A tracked tractor spreads each track with a hydraulic cylinder whose 50 mm base bears on the inside of the opposite chassis side, a plate 8 mm thick. This part backs that plate from outside. Measured from the cylinder's axis, openings in the plate begin 27.5 mm away on one side and 28.9 mm on the other; the second holds a welded sleeve 110 mm high, centred on the same height, which stands 32 mm out of the plate's outer face. An M12 × 30 bolt on the axis comes in from outside and must keep at least 9 mm of thread in the cylinder's base. The cylinder pushes with up to 25 kN and pulls with 12 kN, in mud and wet. The shop needs 40 a year.

The plate is weak here because it is cut away on both sides, so the part has to thicken it over as much height as the openings take. I make it a flat S355 blank, laser-cut and powder-coated with the chassis.

The bolt sets the thickness: 30 − 8 − 12 leaves 10 mm of thread, so 12 mm is about the most I can use. Welded round its edge, pad and plate act as 20 mm instead of 8 mm over 40 of the 56.4 mm between the openings, and bending stress falls by (20/8)² × 40/56.4, more than four times.

A width of 50 mm would leave 2.5 mm and 3.9 mm beside the openings. That is too little for the weld on which the 20 mm rest: the first ledge would take a fillet of 2.5 mm at most, and beside the projecting sleeve the torch couldn't reach the foot of the pad's 12 mm edge. So I make the pad 40 mm wide, which leaves 7.5 mm and 8.9 mm, room for a fillet of 5 mm. It must also be welded on before the sleeve goes in, because a torch nozzle, some 20 mm wide, doesn't fit into 8.9 mm beside the sleeve either. For the same reason I ask the chassis's designer to weld the sleeve's side next to the pad from inside the plate, with a fillet of 3.5 mm at most, as the cylinder's base leaves 3.9 mm there. The height of 110 mm matches the sleeve. Corners of 8 mm radius let the weld run round without a stop, and the 13.5 mm hole clears the bolt.

The part in CadQuery (millimetres):

```python
"""Widening pad."""

import cadquery as cq

CLEAR = {3: 3.4, 4: 4.5, 5: 5.5, 6: 6.6, 8: 9, 10: 11, 12: 13.5, 16: 17.5, 20: 22, 22: 22.5}

END_T = 12


def make_widening_pad():
    """Spreads the widening cylinder's force over the chassis side."""
    return (
        cq.Workplane("XY")
        .box(40, 110, END_T, centered=(True, True, False))  # narrow, to leave room for its weld beside the openings
        .edges("|Z")
        .fillet(8)
        .faces(">Z")
        .workplane()
        .hole(CLEAR[12])
    )


result = make_widening_pad()
```
